In a 32 A industrial plug, the earth pin joins the protective core to the socket and must carry fault current, up to 6 kA, until a breaker clears it. Taking the plug's mouth as z = 0, the pin is 8 mm across and stands 45 mm out of an insulating wall that lies from z = 46 to 49 and has an 8.2 mm hole. Behind the wall a plastic tube of 11.2 mm bore surrounds it from z = 57 to a lip at z = 77.1, which takes the thrust of plugging in; the tube has a slot 4.8 mm wide along one side, and the 6 mm² core, in a 4 mm ferrule, enters from behind, 0.8 mm off the axis and away from the slot. It must not turn, it is used outdoors, and 10,000 are needed a year.

I turn it from 11 mm brass bar, which conducts well and cuts freely, and plate it with nickel against weather and wear.

The 8 mm nose runs from z = 1 to 49 and has a 2 mm radius at its tip, to find the socket. Behind it an 11 mm tail makes a shoulder 1.5 mm high against the wall. The tail ends at z = 77, so wall and lip trap the pin with 0.1 mm of play and no fastener.

The ferrule goes into a bore of 4.5 mm, 14 mm deep. Two M4 set screws, 4 and 10 mm from the end, press on it. With the bore 0.8 mm off centre, the wall on the screws' side is 4 mm thick; a central bore would leave 3.25 mm for the thread. The screws stand out into the tube's slot, and so they also keep the pin from turning.

The part in FreeCAD (millimetres):

```python
"""Earth pin."""

from math import radians, tan

import FreeCAD as App
import Part
from FreeCAD import Vector

SHROUD_L = 46
PIN_L = 45
EARTH_D = 8
FLANGE_T = 3
PLUG_SEAT = 57
TAIL_D, TAIL_L, WIRE_BORE, WIRE_X, WIRE_DEPTH, TAIL_SCREWS, CHAMFER = 11, 20, 4.5, -0.8, 14, (4, 10), 0.5
PLUG_SEAM = SHROUD_L + FLANGE_T


def drilled(d, from_z, to_z):
    """A drilled hole with its point."""
    way = Vector(0, 0, 1 if to_z > from_z else -1)
    point = d / 2 / tan(radians(59))
    hole = Part.makeCylinder(d / 2, abs(to_z - from_z), Vector(0, 0, from_z), way)
    return hole.fuse(Part.makeCone(d / 2, 0, point, Vector(0, 0, to_z), way))


def contact(end, nose, seam):
    """The nose, with a tail behind it from seam to end: a bore for the ferrule, off centre to leave 4 of wall for two M4 threads."""
    tail = Part.makeCylinder(TAIL_D / 2, end - CHAMFER - seam, Vector(0, 0, seam))
    tail_end = Part.makeCone(TAIL_D / 2, TAIL_D / 2 - CHAMFER, CHAMFER, Vector(0, 0, end - CHAMFER))
    body = nose.multiFuse([tail, tail_end]).removeSplitter()
    body = body.cut(drilled(WIRE_BORE, end, end - WIRE_DEPTH).translated(Vector(WIRE_X, 0, 0)))
    for back in TAIL_SCREWS:
        body = body.cut(Part.makeCylinder(4 / 2, TAIL_D, Vector(0, 0, end - back), Vector(1, 0, 0)))
    return body.removeSplitter()


d = EARTH_D

tip = SHROUD_L - PIN_L
nose = Part.makeCylinder(d / 2, PLUG_SEAM - tip, Vector(0, 0, tip))
pin = contact(PLUG_SEAT + TAIL_L, nose, PLUG_SEAM).Solids[0]
pin = pin.makeFillet(d / 4, [e for e in pin.Edges if abs(e.CenterOfMass.z - tip) < 1e-4])

result = pin
Part.show(result)
```
